- Carries the control electronics in a robot's sealed hull, so that they go in and out as one unit.
- Datum: the tray's middle; x along the robot, y across, mm.
- Room: 139 between two steel walls in x. It passes a hatch 430 wide in y.
- Rests on four pads, 25 across, with M8 screws at x ±52, y −202 and 156.
- Controller board: its underside 16 above the pads, on six M3 posts, at x ±56 and y −182, −88 and 6.
- Converter, radio and fuse holder: two M4 screws each, at y 53 (x ±61), 132 (x ±41) and 193 (x ±51). The screws reach 4 mm in.
- About 2 kg in all, shaken by driving over rubble.
- Dry; 100 a year.

A plain plate is enough. It is 136 × 424 mm with 8 mm corners: 3 mm in all to spare between the walls, and 3 on each side in the hatch.

Thickness follows from the threads. At 5 mm the M4 screws hold directly in the plate with their full 4 mm, so the units need no nuts underneath, where no hand reaches. The six board posts press into 4.2 mm holes. Four 9 mm holes take the M8 screws.

Stiffness comes with it. The pads are 358 mm apart; 20 N spread between them sags a 136 × 5 section by about 0.1 mm. A 2 mm sheet would sag nearly 2 mm, and shake the board's solder joints with every bump.

5052 aluminium keeps it below 0.8 kg and spreads the converter's heat. Laser cutting makes outline and holes at once; only threads and post holes are finished afterwards.

The model, in build123d:

```python
"""Tray. Here x counts from the robot's origin: the tray's middle, the brief's datum, lies at x = 223, y = 0. Its underside is z = 0."""

from math import cos, radians, sin
from build123d import *

SIDES = (-1, 1)
CENTRE = [(0, 0)]
CLEAR = {3: 3.4, 4: 4.5, 5: 5.5, 6: 6.6, 8: 9, 10: 11, 12: 13}
STANDOFF_D = {3: 4.2, 5: 7.1}
TRAY_X, TRAY, TRAY_T = 223, (136, 424), 5  # its middle in x, its size in x and y, its thickness
TRAY_BOLTS = [(x, y) for x in (TRAY_X - 52, TRAY_X + 52) for y in (-202, 156)]
TRAY_UNITS = {"Converter": (TRAY_X, 53, 110, 70, 42, 0), "Radio": (TRAY_X, 132, 70, 76, 32, 0), "Main fuse": (TRAY_X, 193, 90, 34, 36, 0)}
BOARD_Y = -88
BOARD_HOLES = [(x, y) for x in (-94, 0, 94) for y in (-56, 56)]


def polar(radius, angle, about=(0, 0)):
    return (about[0] + radius * cos(radians(angle)), about[1] + radius * sin(radians(angle)))


def level(z):
    return Plane.XY.offset(z)


def boss(diameter, start, end, spots=CENTRE, face=Plane.XY, mode=Mode.ADD):
    """Feature: round bosses, between two heights over a face."""
    with Locations(face), Locations(*[(x, y, (start + end) / 2) for x, y in spots]):
        Cylinder(diameter / 2, abs(end - start), mode=mode)


def block(xs, ys, zs, radius=0, face=Plane.XY, mode=Mode.ADD):
    """Feature: a block between limits, with rounded upright edges."""
    with BuildSketch(Plane(face.location if isinstance(face, Plane) else face).offset(min(zs))) as sketch, Locations((sum(xs) / 2, sum(ys) / 2)):
        sizes = abs(xs[1] - xs[0]), abs(ys[1] - ys[0])
        RectangleRounded(*sizes, radius) if radius else Rectangle(*sizes)
    extrude(sketch.sketch, max(zs) - min(zs), mode=mode)


def span(size, middle=0):
    return (middle - size / 2, middle + size / 2)


def drill(diameter, depth, spots, face):
    """Feature: holes into a face."""
    boss(diameter, -depth, 0, spots, face, Mode.SUBTRACT)


def ear_holes(length):
    return [(side * (length / 2 + 6), 0) for side in SIDES]


def unit_screws(units):
    return [polar(reach, turn, (x, y)) for x, y, length, _, _, turn in units.values() for reach, _ in ear_holes(length)]


with BuildPart() as tray:
    block(span(TRAY[0], TRAY_X), span(TRAY[1]), (0, TRAY_T), 8)
    drill(CLEAR[8], TRAY_T, TRAY_BOLTS, level(TRAY_T))
    drill(4, TRAY_T, unit_screws(TRAY_UNITS), level(TRAY_T))
    drill(STANDOFF_D[3], TRAY_T, BOARD_HOLES, Location((TRAY_X, BOARD_Y, TRAY_T), 90))

result = tray.part
```
